Under the rear of a drone's wing, the controller of its cruise motor needs a support that, together with the controller's own fins, takes away its heat, about 20 W in cruise. The controller weighs 105 g, has fins on top with about 130 cm² of surface, a 72 x 34 mm base and 3 mm thick lugs with holes on a 56 x 42 mm rectangle, centred 42 mm behind a plywood frame; the motor's firewall stands 116 mm behind that frame, and between the two the pod narrows from about 125 to 57 mm inside. Cooling air flows aft on both sides toward outlets near the firewall, and 120 of these supports are needed a year. Two 6 mm rods run from frame to firewall right under the support, 17 mm each side of the middle, so no screw may stick out below it.

The support has to spread heat, so I use 6061 aluminium, which conducts over a thousand times better than plywood. A flat plate does the job; it is laser-cut, tapped and anodised.

It spans the full 116 mm and is glued to frame and firewall. In plan it tapers from 60 mm at the front to 40 mm at the firewall, which leaves about 8 mm each side at the narrowest place for the air. The underside offers about 62 cm² to the flow, and the top another 27 cm² round the controller. At 25 W/m²K, my estimate for air at about 5 m/s, these 89 cm² alone would run 20 / (25 x 0.0089) = 90 K above the air. With the controller's fins it is 219 cm² and about 37 K, so the fins must stay open to the air too.

The plate is 3 mm thick and weighs about 50 g. That gives its four M3 threads one diameter of depth, so the controller comes off without loose nuts in a narrow pod, and an M3 x 6 screw through a 3 mm lug ends flush underneath.

CAD program (FreeCAD, mm):

```python
"""Controller shelf. Spreads the heat of the cruise motor's controller, in the air that passes to the outlets. x points aft, with the plywood frame's rear face at x = 134; z = 0 is the underside"""

import FreeCAD as App
import Part
from FreeCAD import Vector

PLY = 3
FRAME_PLY = 4
FRAMES = {"nose": -545, "hatch": -340, "pack": -230, "main": -22, "rear": 130, "fire": 250}  # front faces
PUSH_ESC = (72, 34, 26)
PUSH_ESC_X = 176
LUG = 4


def corners(length, width):
    return [(i * length / 2, j * width / 2) for i in (-1, 1) for j in (-1, 1)]


def plate(points, thickness, holes=()):
    """A flat piece with holes (diameter, x, y)."""
    outline = Part.makePolygon([Vector(x, y, 0) for x, y in points + points[:1]])
    part = Part.Face(outline).extrude(Vector(0, 0, thickness))
    for diameter, x, y in holes:
        part = part.cut(Part.makeCylinder(diameter / 2, thickness + 2, Vector(x, y, -1)))
    return part


ESC_LUGS = corners(PUSH_ESC[0] - 16, PUSH_ESC[1] + 2 * LUG)

front, back = FRAMES["rear"] + FRAME_PLY, FRAMES["fire"]

result = plate([(front, -30), (back - 30, -26), (back, -20), (back, 20), (back - 30, 26), (front, 30)], PLY, [(3, PUSH_ESC_X + x, y) for x, y in ESC_LUGS])
Part.show(result)
```
